Rear closure of a sealed battery housing that stands close to a house wall.

Positions are from the middle of the opening; depths run rearward from the housing's rim.

- The rim is 20 mm wide, 610 × 380 mm outside, with M4 threads at x ±55, ±165, ±275 / z ±180 and at x ±295 / z 0, ±110.
- A sponge seal 2.4 mm thick lies on the rim and must be squeezed by 33 to 38%.
- A gas relief valve sits at x 238, z 83: M32 thread, hole 32.3 mm, head 44 mm across and 7 mm high, nut 36 mm across flats. It opens at 4 kPa and vents sideways through ports in its head.
- The house wall may be only 9.5 mm behind the rim. Inside, 15 mm is free at the valve.
- The part must be earthed through the housing.
- IP66, outdoors, 40,000 a year.

The seal works only at one squeeze, so the screws must not set it by feel. Each of the 18 screw places is embossed 1.5 mm inward and lands on the rim, metal to metal. The sponge is then held at 1.5 mm, a squeeze of 37.5%. The undersides of these seats, and the rim under them, must be masked from the paint to carry the earth connection.

The sheet is 2 mm galvanised steel. At 4 kPa the opening of 570 × 340 mm pushes with about 775 N, or 43 N a screw.

On the flat sheet the valve would reach 1.5 + 2 + 7 = 10.5 mm behind the rim and hit a wall at 9.5 mm. It therefore sits in a well 6 mm deep, which leaves 5 mm for the gas to escape. The well's floor is 56 mm across, so the 44 mm head has 6 mm round it.

Seats, well and holes are all formed in the blanking die, and nothing needs folding. The outline is 609 × 379 mm, 0.5 mm inside the housing all round.

CAD program (FreeCAD, mm):

```python
"""Lid. The origin is the middle of the sheet's inner face, 1.5 behind the rim; +z points rearward and +y down. Heights (z) in the lists of places are counted from the housing's underside."""

import FreeCAD as App
import Part
from FreeCAD import Vector

HEIGHT = 380
MID = HEIGHT / 2
BOTH = (-1, 1)
CLEAR = {3: 3.4, 4: 4.5, 5: 5.5, 6: 6.6, 8: 8.4}
BOX_W = 610
END = BOX_W / 2
GASKET_T = 1.5
LID_T, LID_SEAT_D = 2, 8.6  # each screw clamps an embossed seat, which sets the squeeze
RIM_LINE = 10
LID_PITCH_X, LID_PITCH_Z = 110, 110
LID_LONG = [((k - 2.5) * LID_PITCH_X, z) for z in (RIM_LINE, HEIGHT - RIM_LINE) for k in range(6)]
LID_END_Z = [MID + k * LID_PITCH_Z for k in (-1, 0, 1)]
LID_SCREWS = LID_LONG + [(side * (END - RIM_LINE), z) for side in BOTH for z in LID_END_Z]
RELIEF_AT, RELIEF_WELL, RELIEF_SUNK = (238, 273), 56, 6  # a valve for the cells' vent gas, sunk in the lid: x, z
RELIEF_HOLE = 32.3
SEAM = 0.5


def flat(length, width, t, r):
    """A flat blank on z = 0 with round corners."""
    blank = Part.makeBox(length, width, t, Vector(-length / 2, -width / 2, 0))
    corners = [e for e in blank.Edges if e.BoundBox.ZLength > t / 2]
    return blank.makeFillet(r, corners)


# x, z, floor diameter, depth, hole diameter
wells = [(x, z, LID_SEAT_D, GASKET_T, CLEAR[4]) for x, z in LID_SCREWS]
wells.append((*RELIEF_AT, RELIEF_WELL, RELIEF_SUNK, RELIEF_HOLE))

added, removed = [], []
for x, z, d, depth, hole_d in wells:
    for skin, cones in ((0, added), (LID_T, removed)):
        cones.append(Part.makeCone(d / 2, d / 2 + depth, depth, Vector(x, MID - z, skin - depth)))
    removed.append(Part.makeCylinder(hole_d / 2, depth + LID_T + 2, Vector(x, MID - z, -depth - 1)))

lid = flat(BOX_W - 2 * SEAM, HEIGHT - 2 * SEAM, LID_T, 3)
lid = lid.multiFuse(added).removeSplitter()
lid = lid.cut(removed).removeSplitter()

result = lid
Part.show(result)
```
